Each cylinder of a scrap grapple works behind a cage of two bent 25 mm round bars, and this part ties the two together at their bends, where the cage sticks out furthest. The middles of the bends lie 490 mm from the grab's axis, 369 mm below the top face of its top plate and 119 mm either side of the cylinder's plane. The bars spread outward by 9 degrees and downward by 5.3 degrees each, so their facing flanks stand 10.4 degrees off square. Scrap may strike the part with 10 kN at mid-length; the opened tine comes within 80 mm of the line between the bends. The yearly need is 750, for outdoor use.

I treat it as a beam welded at both ends to cage bars that are no thicker than itself, and so give. It is 213 mm long on its axis, so with its ends held fast 10 kN in the middle would give 10,000 x 213 / 8 = 266 Nm, there and at the ends. But a cage bar, with arms of about 440 and 350 mm to the welds at its own ends, resists turning only about as stiffly as the end of this bar does, not counting the 6 mm shield welded along its other flank, which can only help. The ends therefore take about half, 133 Nm, and the middle 10,000 x 213 / 4 less that, 400 Nm. A 25 mm round bar takes that at 260 MPa, under the 345 MPa at which S355 of this thickness yields; a 20 mm bar would see 339 MPa even with its ends held fast, and would yield here. Its surface stays 68 mm clear of the opened tine.

It is sawn from bar. Each end is one flat cut, 10.4 degrees off square, that lies against the flank of the cage bar. Because that bar bends in a plane parallel to the cut, the flat end touches it along the bend, and a fillet weld fills the open sides. No end has to be milled to a hollow.

The model, in CadQuery:

```python
"""Cross bar."""

from math import asin, cos, degrees, radians, sin
import cadquery as cq

CHEEK_IN, CHEEK_T = 62, 30
CHEEK_OUT = CHEEK_IN + CHEEK_T
BAR_D, BAR_BEND_R, BAR_SKEW = 25, 80, 9
BAR_TOP = (232, 46, -22)
BAR_KNEE, BAR_END = (297, -350), (27, -600)  # in the bar's own plane, from its top
BAR_LEAN = degrees(asin((CHEEK_OUT + BAR_D / 2 - BAR_TOP[1] - BAR_END[0] * sin(radians(BAR_SKEW))) / -BAR_END[1] / cos(radians(BAR_SKEW))))

BAR_PLANE = cq.Plane(
    cq.Location(BAR_TOP)
    * cq.Location((0, 0, 0), (0, 0, 1), BAR_SKEW)
    * cq.Location((0, 0, 0), (1, 0, 0), 90 + BAR_LEAN)
)

# The cross bar meets the cage bar at the middle of its bend
knee = cq.Vector(*BAR_KNEE)
to_top = knee.normalized() * -1
to_end = (cq.Vector(*BAR_END) - knee).normalized()
half_angle = to_top.getAngle(to_end) / 2
bend_middle = knee + (to_top + to_end).normalized() * (BAR_BEND_R / sin(half_angle) - BAR_BEND_R)
CROSS_BAR_AT = BAR_PLANE.toWorldCoords(bend_middle)

# Everything beyond the inner flank of the cage bar
beyond_flank = (
    cq.Workplane(BAR_PLANE)
    .workplane(offset=BAR_D / 2)
    .center(bend_middle.x, bend_middle.y)
    .rect(4 * BAR_D, 4 * BAR_D)
    .extrude(-4 * BAR_D)
)

bar = (
    cq.Workplane("XZ", origin=(CROSS_BAR_AT.x, 0, CROSS_BAR_AT.z))
    .circle(BAR_D / 2)
    .extrude(CROSS_BAR_AT.y, both=True)
    .cut(beyond_flank)
    .cut(beyond_flank.mirror("XZ"))
)

result = bar
```
